- **Purpose:** close the battery pocket in the underside of a cleaning robot. An owner must open it with one screwdriver.
- **Opening:** 142 mm wide and 49.4 mm front to back, in a floor 2 mm thick. Both front corners are cut off, 13 mm across by 8 mm back.
- **Rear edge (datum, x from its middle):** behind it runs a strip of floor 3.6 mm wide. At x = ±25 the strip is 1.8 mm thick and has a free slot 9 mm wide above it.
- **Front:** bosses with 1.7 mm holes at x = ±50, 46.4 mm ahead of the rear edge. They end level with the floor's upper face.
- **Battery:** 200 g, resting on the hatch. A carton drop of 50 g makes that 100 N.
- **Label:** a rating label of 84 x 36 mm goes on the outside.
- **Below:** 10 mm to the household floor.
- 100,000 a year.

Two hooks at the rear and two screws at the front hold the hatch, so the owner tilts it in and turns only two screws. It is a 2 mm ABS moulding, flush with the belly, with 0.25 mm of play round its edge.

- **Hooks:** each is 8 mm wide and 1.8 mm thick and reaches 1.4 mm over the strip, with 0.2 mm of play. If each support takes 25 N in a drop, about 1.1 mm from the hook's root, bending is 27 N mm on 8 x 1.8 mm, or some 6 MPa. The hook's foot on the plate is worse off: it is 8 x 1.95 mm, and 25 N about 2.1 mm from its middle gives 52 N mm, or 10 MPa, and the pull itself 1.6 MPa more. These 12 MPa are under a third of the 40 MPa or so that ABS bears.
- **Screws:** 2.5 mm holes with seats 0.9 mm deep leave 1.1 mm under the heads. The pan heads still stand about 0.9 mm below the belly, which the floor clearance allows.
- **Label:** a recess of 85 x 37 mm, 0.3 mm deep, protects its edges.
- **Mould:** the hooks overhang only the plate's edge, so the mould opens straight. The gate is on a hook's tip, out of sight.

The part in CadQuery (millimetres):

```python
"""Battery hatch, as it lies in the robot: the front is -y, the opening's rear edge is at y = -45.6, and z = 0 is the household floor."""

import cadquery as cq

WALL = 2.0
SMALL_CLEAR = 2.5
SIDES = (-1, 1)
BELLY = 10
FLOOR = BELLY + WALL
HATCH_X = 71
HATCH_FRONT = -95
HATCH_BACK = -45.6
HATCH_SCREW = (50, -92)
HOOK_X = 25


def pairs(places):
    """Each place on the left and on the right."""
    return [(side * x, y) for side in SIDES for x, y in places]


def mirrored(half):
    """A symmetric outline from the points of its right half."""
    return [*half, *((-x, y) for x, y in reversed(half))]


def hatch_outline(more):
    x, front = HATCH_X + more, HATCH_FRONT - more
    return mirrored([(x - 13, front), (x, front + 8), (x, HATCH_BACK + more)])


belly = cq.Workplane("XY", origin=(0, 0, BELLY))

part = belly.polyline(hatch_outline(-0.25)).close().extrude(WALL)

# seat of the rating label
seat = (
    belly.center(0, (-87 - 50) / 2)
    .rect(85, 37)
    .extrude(0.3)
    .edges("|Z")
    .fillet(1)
)
part = part.cut(seat)

hook = [
    (HATCH_BACK - 2.2, FLOOR),
    (HATCH_BACK + 1.4, FLOOR),
    (HATCH_BACK + 1.4, FLOOR + 1.2),
    (HATCH_BACK + 0.6, FLOOR + 1.8),
    (HATCH_BACK - 2.2, FLOOR + 1.8),
]
for side in SIDES:
    part = part.union(
        cq.Workplane("YZ", origin=(side * HOOK_X - 4, 0, 0)).polyline(hook).close().extrude(8)
    )

screws = belly.pushPoints(pairs([HATCH_SCREW]))
part = part.cut(screws.circle(4.6 / 2).extrude(0.9))
part = part.cut(screws.circle(SMALL_CLEAR / 2).extrude(WALL))

result = part
```
